Five mains-side power devices in a rectifier give off 29 W together. Design the body that cools them and holds them upright on the board. Make 40,000 a year.

Axes in mm: x along the air stream, y out of the device face, z up from the board.
- Device screws, M3: z 19, at x -24.5, -6.5, 6, 18.5 and 31. The first package is 22 wide, the others 10.2.
- The narrow packages end at z 6.4; their live leads come within 2.3 of the device face. The wide one ends at z 4.5; its live leads come within 1.4. The body is earthed: keep 2.5 of creepage.
- Board screws, M3, from below: x ±24, y -5.
- Lid screw, M3, from above: x 9.5, y -3. The lid's lining is at z 34.6.
- A thermistor, 6 high, touches the back at x 14.5, y -8 to -11.
- Room: x -41 to 38, y back to -26.
- Air: 4.4 l/s at 35 °C. Device face under 80 °C.

The section is constant along the air stream, so it is extruded in 6063-T6, sawn to 73 mm, then drilled and tapped. That length backs all five packages.

A 6 mm spine carries the devices. Seven fins, 1 mm thick and 19 mm long, stand behind it at 4 mm pitch. Their faces give about 7 x 2 x 19 x 73 = 19,400 mm². For 29 W at 45 K rise they need 33 W/m²K, plausible in forced air but to be tested. One gap between fins is centred at z 19, so the device holes run through the spine and come out between fins.

The spine starts at z 7. From a narrow package's lead, the path along the package is 2.3 + 0.6 = 2.9 mm; a spine down to the board would leave only 2.3. The foot below is set back 2 mm for the same reason; the wide package's leads, the nearest, then have 1.4 + 2 = 3.4 mm to it. It is 6 mm thick, which puts its screws at y -5 and its back against the thermistor. The lowest fin passes 2.5 mm above that.

The model, in CadQuery:

```python
"""Primary sink."""

import math
import cadquery as cq

LINER = 0.4
SINK_SCREWS = [(74, 54.5), (148, 56)]  # in the whole module: back from its case's front edge, and up
M3 = 3
PITCH = 0.5
M3_MOUTH = 3.6
ROOM = 35
SPINE = 6
SINK_H = ROOM - LINER
FOOT = 13.5
FIN = 1
FIN_PITCH = 4
FIN_TOP = 33
RECESS = 7  # the earthed primary sink is set back below its devices, for 2.5 of creepage from their leads
DEVICE_HOLE = 19
TAP_DEPTH = 8
SINKS = {  # middle (back from the same edge, not the sink's own y), turn, length, set-back of the foot, count and length of the fins, its cover screw, foot screws and devices along its own x
    "primary": dict(y=64.5, turn=0, length=73, back=2, fins=(7, 19), screw=SINK_SCREWS[0], feet=(-24, 24), devices={"D1": -24.5, "Q1": -6.5, "D2": 6, "Q2": 18.5, "Q3": 31}),
    "secondary": dict(y=177, turn=180, length=66, back=0, fins=(5, 30), screw=SINK_SCREWS[1], feet=(-21, 11), devices={"D3": 23, "D4": 5, "D5": -13})}


def sink_section(sink):
    """The extruded section in (y, z): devices on y = 0, fins toward -y."""
    count, length = sink["fins"]
    return (
        cq.Workplane("YZ", origin=(-sink["length"] / 2, 0, 0))
        .moveTo(-SPINE / 2, (RECESS + SINK_H) / 2)
        .rect(SPINE, SINK_H - RECESS)
        .extrude(sink["length"])
        .moveTo(-sink["back"] - SPINE / 2, FOOT / 2)
        .rect(SPINE, FOOT)
        .extrude(sink["length"])
        .pushPoints([(-SPINE - length / 2, FIN_TOP - FIN_PITCH * i) for i in range(count)])
        .rect(length, FIN)
        .extrude(sink["length"])
        .edges("|X")
        .fillet(0.45)
    )


def sink_holes(sink):
    """(mouth, direction, depth) of each M3 hole."""
    top = (sink["screw"][0] - sink["y"]) * math.cos(math.radians(sink["turn"]))
    return ([((x, 0, DEVICE_HOLE), (0, -1, 0), SPINE + 2 * PITCH) for x in sink["devices"].values()] + [((top, -SPINE / 2, SINK_H), (0, 0, -1), TAP_DEPTH)]
            + [((x, -sink["back"] - SPINE / 2, 0), (0, 0, 1), TAP_DEPTH) for x in sink["feet"]])


sink = SINKS["primary"]

body = sink_section(sink)
for mouth, way, depth in sink_holes(sink):
    plane = cq.Plane(origin=mouth, xDir=(1, 0, 0), normal=-cq.Vector(way))
    body = body.copyWorkplane(cq.Workplane(plane)).cskHole(M3, M3_MOUTH, 90, depth)

result = body
```
